- Role: hangs the right front end of a server rail on a rack post without tools.
- Post: 2.7 mm thick at most. Either 9.5 mm square or 7.1 mm round holes, at 15.875 mm pitch; the upper and lower holes of a unit are for this piece.
- Rail: a 1.52 mm steel flange with 7 mm holes, 31.75 mm apart, clamped by M5 x 10 screws from the front.
- Latch: a slider 6 mm wide and 2.8 mm thick works between the holes, moving 2.3 mm inboard. A hook on a 4 x 4.7 mm hub passes from it into the middle hole. A 2.8 mm coil spring pushes it outboard. The latch must stay in when the flange is removed.
- Server: its ear latch snaps sideways into an eye, at least 2.8 mm high and 2.8 mm deep, in front of the flange. Centre: 7.8 mm above the middle hole, 1.4 mm inboard.
- Load: 117 N down; 100 N forward through the hook.
- Height limit 44.45 mm; 200,000 a year.

Pegs, latch guide and server eye all need fixed positions relative to each other, so one zinc die casting carries them.

Each peg starts as a 9.2 mm square, trimmed by a cone, and steps after 7 mm to 6.8 mm round. Square-hole posts seat on the plate, round-hole posts on the step. Even if one round peg takes all 117 N, its bending stress stays below 10 MPa.

The pegs are cored to keep the walls even, and tapped M5 from the front. Short spigots centre the block in the flange.

A 3.2 mm deep pocket guides the slider, with a window for its hub. Two lugs on the pocket's edges are staked into keepers, which hold the latch in without the flange.

The eye's core is 5.4 mm wide across a lug only 4 mm wide, so it opens both sides. It draws straight out, and the die needs no slide. After casting, the block is tapped and tumbled.

The model, in CadQuery:

```python
"""Right front block. hand = 1 or -1 is a front block, with its strike on that side; hand = 0 is a rear block.

The origin is on the flange's rear face, at the middle hole's centre. With the right front block in the rack,
x points to the rear, y up and z outboard.
"""

import math

import cadquery as cq

RACK_PITCH = 15.875
PEG_HOLES = (-RACK_PITCH, RACK_PITCH)
PEG_SQUARE, PEG_D = 9.2, 6.8  # for square holes of 9.5 and round holes of 7.1
GAP = 0.2
FLANGE_W = 43.4
FLANGE_H = 6
FLANGE_HOLE = 7  # for rack screws of M6, 12-24, M5 or 10-32
BLOCK_T, BLOCK_LOW, BLOCK_DRAFT, DRAFT = 4.8, -6.6, 3, 1.5
PEG_L, SHOULDER_L, CONE_D, CONE_TIP = 15, 7, 12, 8.2
SPIGOT_D, SPIGOT_L = FLANGE_HOLE - 0.3, 1  # they centre the block in the flange's holes
BLOCK_SCREW = 5
TAP_DEPTH = 10.1
TAP_DRILL = 4.2
DRILL_DEPTH = 11.4
CORE_D, CORE_DEPTH = 3.8, 14
POCKET_DEPTH, POCKET_FLOOR = 3.2, -5.6
KEEPER_Z, KEEPER_W, KEEPER_L, KEEPER_T = -3.2, 3, 0.9, 0.7  # two staked lips over the button's legs keep the latch in
LUG_W, LUG_H = 1, 0.6  # cast on the pocket's edges and upset flush, they give the keepers their metal
STRIKE_Y, STRIKE_Z, STRIKE_W, STRIKE_H, STRIKE_L = 7.8, -1.4, 6, 4, 7.5
EYE_W, EYE_H, EYE_L = 3.4, 5.4, 4.5  # cored through the block
STROKE = 2.3
BUTTON_W = 6
BUTTON_TOP = 8.8
POCKET_W = BUTTON_W + 2 * GAP
HUB_W = 4
HUB_LOW = -0.4
HUB_TOP = 4.3


def rounded_rect(width, height, radius):
    return cq.Sketch().rect(width, height).vertices().fillet(radius)


def flare(depth):
    """What the draft adds to a pocket's width over this depth."""
    return 2 * depth * math.tan(math.radians(DRAFT))


def block_blank(hand):
    """An end block before its pockets: plate, two stepped pegs with their spigots and, unless hand is 0, the strike."""
    shoulder = cq.Workplane("YZ").rect(PEG_SQUARE, PEG_SQUARE).extrude(SHOULDER_L, taper=1)
    tip = (
        cq.Workplane("YZ", origin=(SHOULDER_L, 0, 0))
        .circle(PEG_D / 2)
        .extrude(PEG_L - SHOULDER_L, taper=1)
        .faces(">X")
        .edges()
        .fillet(1.8)
    )
    peg = (
        cq.Workplane("XY")
        .polyline([(0, 0), (SHOULDER_L, 0), (SHOULDER_L, CONE_TIP / 2), (0, CONE_D / 2)])
        .close()
        .revolve(360, (0, 0, 0), (1, 0, 0))
        .intersect(shoulder)
        .union(tip)
    )

    block = (
        cq.Workplane("YZ", origin=(0, 0, (FLANGE_H + BLOCK_LOW) / 2))
        .placeSketch(rounded_rect(FLANGE_W, FLANGE_H - BLOCK_LOW, 1))
        .extrude(BLOCK_T, taper=BLOCK_DRAFT)
    )
    for y in PEG_HOLES:
        block = block.union(peg.translate((BLOCK_T, y, 0)))
    if hand:  # the server's own latch snaps into this eye
        y = hand * STRIKE_Y
        strike = (
            cq.Workplane("YZ", origin=(0, y, STRIKE_Z))
            .placeSketch(rounded_rect(STRIKE_W, STRIKE_H, 0.8))
            .extrude(-STRIKE_L, taper=BLOCK_DRAFT)
            .faces("<X")
            .edges()
            .chamfer(0.35)
        )
        root = cq.selectors.BoxSelector(
            (-0.1, y - STRIKE_W / 2 - 0.1, STRIKE_Z - STRIKE_H / 2 - 0.1),
            (0.1, y + STRIKE_W / 2 + 0.1, STRIKE_Z + STRIKE_H / 2 + 0.1),
        )
        block = block.union(strike).edges(root).fillet(0.3)
    spigots = (
        cq.Workplane("YZ")
        .pushPoints([(y, 0) for y in PEG_HOLES])
        .circle(SPIGOT_D / 2)
        .extrude(-SPIGOT_L, taper=DRAFT)
    )
    return block.union(spigots)


hand = 1
tapped = True
staked = True

# guide of the button, open at the outboard edge
guide = (
    cq.Workplane("YZ", origin=(0, 0, (BUTTON_TOP + POCKET_FLOOR) / 2))
    .rect(POCKET_W + flare(POCKET_DEPTH), BUTTON_TOP - POCKET_FLOOR + flare(POCKET_DEPTH))
    .extrude(POCKET_DEPTH, taper=DRAFT)
    .faces(">X")
    .edges("not >Z")
    .fillet(0.3)
)
block = block_blank(hand).cut(guide)

# window of the hub
window_low = HUB_LOW - STROKE - GAP
window_depth = BLOCK_T - POCKET_DEPTH
window = (
    cq.Workplane("YZ", origin=(POCKET_DEPTH, 0, (HUB_TOP + window_low) / 2))
    .rect(HUB_W + 2 * GAP + flare(window_depth), HUB_TOP - window_low + flare(window_depth))
    .extrude(window_depth, taper=DRAFT)
)
block = block.cut(window)

if hand:
    eye = (
        cq.Workplane("YZ", origin=(BLOCK_T, hand * STRIKE_Y, STRIKE_Z))
        .placeSketch(rounded_rect(EYE_W, EYE_H, 0.5))
        .extrude(-BLOCK_T - EYE_L, taper=DRAFT)
    )
    block = block.cut(eye)

# cored pegs
bores = cq.Workplane("YZ", origin=(-SPIGOT_L, 0, 0)).pushPoints([(y, 0) for y in PEG_HOLES])
block = block.cut(bores.circle(CORE_D / 2).extrude(SPIGOT_L + CORE_DEPTH, taper=DRAFT))
if tapped:  # M5
    for diameter, depth in ((BLOCK_SCREW, TAP_DEPTH), (TAP_DRILL, DRILL_DEPTH)):
        holes = (
            cq.Workplane("YZ", origin=(-SPIGOT_L, 0, 0))
            .pushPoints([(y, 0) for y in PEG_HOLES])
            .circle(diameter / 2)
            .extrude(SPIGOT_L + depth)
        )
        block = block.cut(holes)

# keepers, or the lugs that they are staked from
keeper_y = (POCKET_W + GAP + (-KEEPER_L if staked else LUG_W)) / 2
keepers = (
    cq.Workplane("YZ")
    .pushPoints([(-keeper_y, KEEPER_Z), (keeper_y, KEEPER_Z)])
    .rect(KEEPER_L if staked else LUG_W, KEEPER_W)
    .extrude(KEEPER_T if staked else -LUG_H)
)

result = block.union(keepers)
```
